- Left side of a turning litter drum, with the opening for clumps up to 60 mm.
- Datum: drum centre, X right, Y toward the entrance, Z up; angles from +X toward +Z. Skin radius 239 mm at y = 0, 217 at ±158, 162 at ±196.
- Right shell: meets at x = 0, with a lip 6 mm over this shell's outside at the gear end; one screw at z = -95, y = -205, whose lugs meet at x = -6.
- Cover: left edge at 119°, ends on a 141.5 mm radius, corners between them rounded 28 mm, needs a 6 mm seat.
- Floor: its groove starts at z = -147.7, 1.7 mm high at x = 0 and 3.8 at x = -180. Steps for catches at x = -175.5, y = ±54.
- Gear, y = -197: screws at radius 93, 102° and 192°. Entrance ring, y = 197: radius 132.5, 100°, 160° and 220°. Same radius: pocket wall at 108°, both ends; litter guard at 240°.
- Through the end walls, round the axis: the centre cap's collar, radius 49.8, at the gear; the entrance ring's inner wall, radius 125, at the entrance.
- Chute inside: 222 mm wide, ends at 119°.
- Loads: 65 N from the floor; 78 N when lifted by the opening.
- 30,000 a year.

The shell carries the floor, frames the waste opening and serves as a handle. I mould it in ABS, 2.3 mm thick, drawn along -X. The end walls are 2° cones, cut back inside near x = 0 where a cone has no sideways draft.

The port is at least 228 mm wide, just over the chute, and runs from about z = 58 up to the cover, so no strip of shell is left for clumps to lodge on. Its lower edge takes the 78 N of a full drum, so it has a flange 16 mm deep inside and a 0.6 mm radius outside for the hand.

The floor hangs on a ledge 1.6 mm thick at x = 0 and 3.3 mm at the sides. Two tongues, 1.4 mm thick with 1.3 mm barbs, ride over the floor's edge and drop behind its steps. Bosses for gear and ring are 6.4 mm across and stand outside the end walls, so their screws go in from outside. The screw holes in the end walls run along Y, across the draw, so the mould needs a slide at each end.

The part in build123d (millimetres):

```python
"""Left shell. Has the waste port, just beyond the pocket wall."""

from functools import cache
from math import cos, radians, sin, tan
from build123d import *

DRUM_R = 239
DRUM_ARCS = ((950, 5), (260, 22), (62, 88))  # the end walls run on as 2 degree cones, for draft
END_Y = 197  # end wall, at the edge of the gear's flange
WALL = 2.3
RIB = 1.4
DRAFT = 0.6
FAR = 260  # beyond the drum
FLOOR_Z, FLOOR_GAP = -148, 0.8  # long seam between sides and floor
COVER_Z, COVER_R, COVER_ANGLE, COVER_CORNER = 93.5, 141.5, 119, 28  # right edge, end edges, left edge, its corner
COVER_GAP = 0.4
COVER_WAY = 70  # the way the cover lifts off
EAR_R, EAR_L = 5, 16  # its tabs, under flange and rim
LAP = 6
SEAM_SCREW_Z = -95
SEAM_SCREW_H = 8
EASE_W = 36  # band by the middle plane where the end walls get extra draft
PILOT = 2.3
CLEAR = 3.2
BOSS_D = 6.4
SEAT = 2.2
PILOT_DEPTH = 8.5
MOUNT_R, MOUNT_ANGLES = 93, (12, 102, 192, 282)
MOUNT_H = 11.5
CAP_HOLE_R = 50
ENTRANCE_R = 122.5
RIM_HOLE_R = ENTRANCE_R + WALL + 0.6
TIE_R = 132.5  # circle of the screws under flange and rim
RIM_ANGLES = (40, 100, 160, 220, 280, 340)
GUARD_ANGLES = (240, 300)
PORT_W, PORT_Z, PORT_CORNER, PORT_X = 228, 60, 15, -95  # waste port: it is open up to the cover, so that the chute ends in the air
PORT_FLANGE = 16  # stiffens its lower edge
SIDE_Z = FLOOR_Z + FLOOR_GAP / 2  # underside of the side shells
LEDGE_T, LEDGE_SLOPE = 1.6, 0.0095  # thickness in the middle plane, and draft
HOOK_Z = -142
HOOK_PLAY = 0.3
CATCH_X, CATCH_Y, CATCH_W = 175.5, 54, 16  # two catches a side keep the ledge in its groove: their barbs' face, place and width
CATCH_L, CATCH_T, CATCH_BARB, CATCH_NOSE = 9.6, 1.4, 1.3, 2.6
UPSTAND_OUT = WALL + 5
POCKET_TIES, COVER_TIES = (12, 108), (50, 72)  # screws through the shell alone, and through cover and shell
ENDS = (-1, 1)  # gear, entrance
DOWN = (Align.CENTER, Align.CENTER, Align.MAX)


def polar(r, angle):
    return r * cos(radians(angle)), r * sin(radians(angle))


def axial(r, angle, y, end):
    """A place on a circle round the axis, y from the middle, with z outward at that end: -1 gear, 1 entrance."""
    x, z = polar(r, angle)
    return Location(Plane((x, end * y, z), x_dir=(1, 0, 0), z_dir=(0, end, 0)))


def profile(radius, arcs, inset):
    """Points (y, r) on a run of tangent arcs, from the crown to the start of the end wall."""
    y, r, start, points = 0, radius - inset, 0, [(0, radius - inset)]
    for size, end in arcs:
        size -= inset
        for slope in (start + (end - start) * k / 6 for k in range(1, 7)):
            points.append((y + polar(size, slope)[1] - polar(size, start)[1], r + polar(size, slope)[0] - polar(size, start)[0]))
        (y, r), start = points[-1], end
    return points


def end_wall(r, inset=0):
    """How far from the middle the drum's conical end lies at this radius."""
    y, corner = profile(DRUM_R, DRUM_ARCS, inset)[-1]
    return y + (corner - r) / tan(radians(DRUM_ARCS[-1][1]))


def catch_places(side):
    """The places of one side's catches, with x outward and the origin at the top of the barb's face."""
    return [Pos(side * CATCH_X, end * CATCH_Y, SIDE_Z) * Rot(0, 0, 90 - side * 90) for end in ENDS]


SEAM_SCREW = Location(Plane((-LAP, -END_Y - SEAM_SCREW_H, SEAM_SCREW_Z), x_dir=(0, 1, 0), z_dir=(-1, 0, 0)))  # where its two lugs meet


@cache
def barrel(inset=0, radius=DRUM_R, arcs=DRUM_ARCS, drop=0):
    """The drum's solid body, so far inside its skin."""
    points, slope = profile(radius, arcs, inset), arcs[-1][1]
    tip = points[-1][0] + points[-1][1] / tan(radians(slope))
    along, down = polar(1, slope)
    with BuildPart() as body:
        with BuildSketch(Plane((0, 0, -drop), x_dir=(0, 1, 0), z_dir=(-1, 0, 0))):
            with BuildLine():
                skin = Spline([(-y, r) for y, r in points[:0:-1]] + points, tangents=((along, down), (along, -down)), tangent_scalars=(1, 1))
                Polyline(skin @ 1, (tip, 0), (-tip, 0), skin @ 0)
            make_face()
        revolve(axis=Axis((0, 0, -drop), (0, 1, 0)))
    return body.part


def peg(d, length, draft=DRAFT):
    """A round boss or core pin that is d across on z = 0 and widens down to -length; a negative draft narrows it."""
    with BuildPart() as body:
        Cone(d / 2 + length * tan(radians(draft)), d / 2, length, align=DOWN)
    return body.part


def pilot_hole(d=PILOT, depth=PILOT_DEPTH):
    """The cored hole for a thread-forming screw, down from z = 0, with its lead-in."""
    with BuildPart() as hole:
        Cone(d / 2 - depth * tan(radians(DRAFT)), d / 2, depth, align=DOWN)
        Cone(d / 2 - 0.1, d / 2 + 0.4, 0.5, align=DOWN)
    return hole.part


def blade(length, height, thickness=RIB):
    """A drafted rib along x, whose top edge lies on z = 0."""
    with BuildPart() as rib:
        with BuildSketch():
            Rectangle(length, thickness)
        with BuildSketch(Plane.XY.offset(-height)):
            Rectangle(*(size + 2 * height * tan(radians(DRAFT)) for size in (length, thickness)))
        loft(ruled=True)
    return rib.part


@cache
def cover_zone(grow, tabs=False):
    """The cover's outline seen along the axis, grown all round, as a prism through the drum."""
    with BuildPart() as zone:
        with BuildSketch(Plane.XZ) as outline:
            with Locations((0, COVER_Z - grow)):
                Rectangle(4 * FAR, FAR, align=(Align.CENTER, Align.MIN))
            with Locations(Rot(0, 0, COVER_ANGLE) * Pos(0, grow)):
                Rectangle(4 * FAR, 3 * FAR, align=(Align.CENTER, Align.MAX), mode=Mode.INTERSECT)
            Circle(COVER_R - grow, mode=Mode.SUBTRACT)
            fillet(outline.vertices().sort_by_distance((*polar(COVER_R, COVER_ANGLE), 0))[0], COVER_CORNER + grow)
            for angle in COVER_TIES if tabs else ():
                with Locations(Pos(*polar(TIE_R, angle)) * Rot(0, 0, COVER_WAY)):
                    r = EAR_R + grow
                    Polygon((-0.5, 0.05 - r), (EAR_L, -r - 2), (EAR_L, r + 2), (-0.5, r - 0.05), align=None)
                    Circle(r)
        extrude(amount=FAR, both=True)
    return zone.part


def above(side, z, slope=0):
    """All on one side of the drum that lies above the height z, which rises outward by slope."""
    with BuildPart() as zone:
        with BuildSketch(Plane.XZ):
            Polygon(*[(0, z), (side * FAR, z + slope * FAR), (side * FAR, FAR), (0, FAR)][::side], align=None)
        extrude(amount=FAR, both=True)
    return zone.part


def ease(side, end, z0, z1, inset):
    """A flat cut into an end wall's inside between two heights: by the middle plane its cone has no draft."""
    with BuildPart() as cut:
        for x in (0, EASE_W):
            with BuildSketch(Plane.YZ.offset(side * x)):
                deeper = (EASE_W - x) * tan(radians(DRAFT)) + 0.05
                corners = [(end * (end_wall(abs(z), inset) + deeper), z) for z in (z0, z1)] + [(end * (END_Y - inset - 5), z) for z in (z1, z0)]
                Polygon(*corners[::end], align=None)
        loft(ruled=True)
    return cut.part


def port():
    """The waste port, drawn out along -X."""
    with BuildPart() as opening:
        for x, grow in ((PORT_X, 0), (-FAR, 3)):
            with BuildSketch(Plane.YZ.offset(x)):
                with Locations((0, PORT_Z - grow)):
                    RectangleRounded(PORT_W + 2 * grow, FAR, PORT_CORNER + grow, align=(Align.CENTER, Align.MIN))
        loft(ruled=True)
    return opening.part


def seam_lug(z0, z1):
    """A lug for the screw across the seam, standing on the end wall; z counts from where the two meet toward the screw's head."""
    foot = END_Y + SEAM_SCREW_H - end_wall(-SEAM_SCREW_Z, 1 if z0 >= 0 else -0.5)
    with BuildPart() as lug:
        with BuildSketch(Plane.XY.offset(z0)):
            Circle(BOSS_D / 2)
            Polygon((0, -BOSS_D / 2), (foot, -BOSS_D / 2 - 0.1), (foot, BOSS_D / 2 + 0.1), (0, BOSS_D / 2), align=None)
        extrude(amount=z1 - z0)
    return SEAM_SCREW * lug.part


def catch():
    """A springy tongue along x whose barb points down; it rides over the floor's shelf and drops behind it."""
    with BuildPart() as tongue:
        with BuildSketch(Plane.XZ):
            Polygon((CATCH_L, 0), (CATCH_L, CATCH_T), (1 - CATCH_NOSE, CATCH_T - 0.3), (-CATCH_NOSE, 0.6), (-CATCH_NOSE, 0), (-0.5, -CATCH_BARB), (0, -CATCH_BARB), (0, 0), align=None)
        extrude(amount=CATCH_W / 2, both=True)
    return tongue.part


def side_shell(side):
    """What both side shells share; they meet in the middle plane. side: 1 right, -1 left."""
    own = lambda angles: [a for a in angles if side * cos(radians(a)) > 0]
    with BuildPart() as shell:
        add(above(side, SIDE_Z))
        add(barrel(), mode=Mode.INTERSECT)
        # Hollow, with the ledge on which the floor hangs
        add(above(side, SIDE_Z + LEDGE_T, LEDGE_SLOPE) & barrel(WALL), mode=Mode.SUBTRACT)
        add(barrel(UPSTAND_OUT - HOOK_PLAY), mode=Mode.SUBTRACT)
        bands = ((HOOK_Z - 3, -30), (30, COVER_R - 2))
        add([ease(side, end, *band, WALL) for end in ENDS for band in bands], mode=Mode.SUBTRACT)
        # Catches, in gaps of the ledge
        with BuildPart(mode=Mode.SUBTRACT):
            with Locations(catch_places(side)):
                Box(3 * CATCH_L, CATCH_W + 3, 8)
            add(barrel(WALL), mode=Mode.INTERSECT)
        with Locations(catch_places(side)):
            add(catch())
        # Half lap and opening for the cover
        add(cover_zone(COVER_GAP / 2, side > 0) - barrel(WALL / 2), mode=Mode.SUBTRACT)
        add(cover_zone(-LAP), mode=Mode.SUBTRACT)
        # Centre hole and entrance
        for end, r in ((-1, CAP_HOLE_R), (1, RIM_HOLE_R)):
            with Locations(axial(0, 0, END_Y, end)):
                Cylinder(r, 16, mode=Mode.SUBTRACT)
        # Bosses for gear and rim
        for end, r, angles in ((-1, MOUNT_R, MOUNT_ANGLES), (1, TIE_R, RIM_ANGLES)):
            with Locations([axial(r, a, END_Y + MOUNT_H, end) for a in own(angles)]):
                add(peg(BOSS_D, END_Y + MOUNT_H - end_wall(r, 1)))
                add(pilot_hole(depth=END_Y + MOUNT_H - end_wall(r) - 0.2), mode=Mode.SUBTRACT)
        # Holes for the screws of pocket wall, cover and guard
        with Locations([axial(TIE_R, a, END_Y, end) for a in own(POCKET_TIES + COVER_TIES) for end in ENDS] + [axial(TIE_R, a, END_Y, 1) for a in own(GUARD_ANGLES)]):
            Cylinder(CLEAR / 2, 12, mode=Mode.SUBTRACT)
    return shell.part


with BuildPart() as shell:
    add(side_shell(-1))
    # Flange inside the port's lower edge
    with BuildPart():
        with Locations(Location(Plane((PORT_FLANGE + 20 - DRUM_R, 0, PORT_Z - 4), x_dir=(0, 1, 0), z_dir=(1, 0, 0)))):
            add(blade(PORT_W, 30, RIB - 0.2))
        add(barrel(1), mode=Mode.INTERSECT)
        add(Pos(PORT_FLANGE, 0, 0) * barrel(WALL), mode=Mode.SUBTRACT)
    add(port(), mode=Mode.SUBTRACT)
    # The port's outer edge is rounded for the hand
    mouth = [face for face in shell.faces(Select.LAST) if face.area < 1000]
    skin = shell.faces().sort_by(SortBy.AREA)[-1]
    fillet([edge for face in mouth for edge in face.edges() if edge in skin.edges()], 0.6)
    add(seam_lug(0, SEAT + 0.8))
    with Locations(SEAM_SCREW):
        Cylinder(CLEAR / 2, 10, mode=Mode.SUBTRACT)

result = shell.part
```
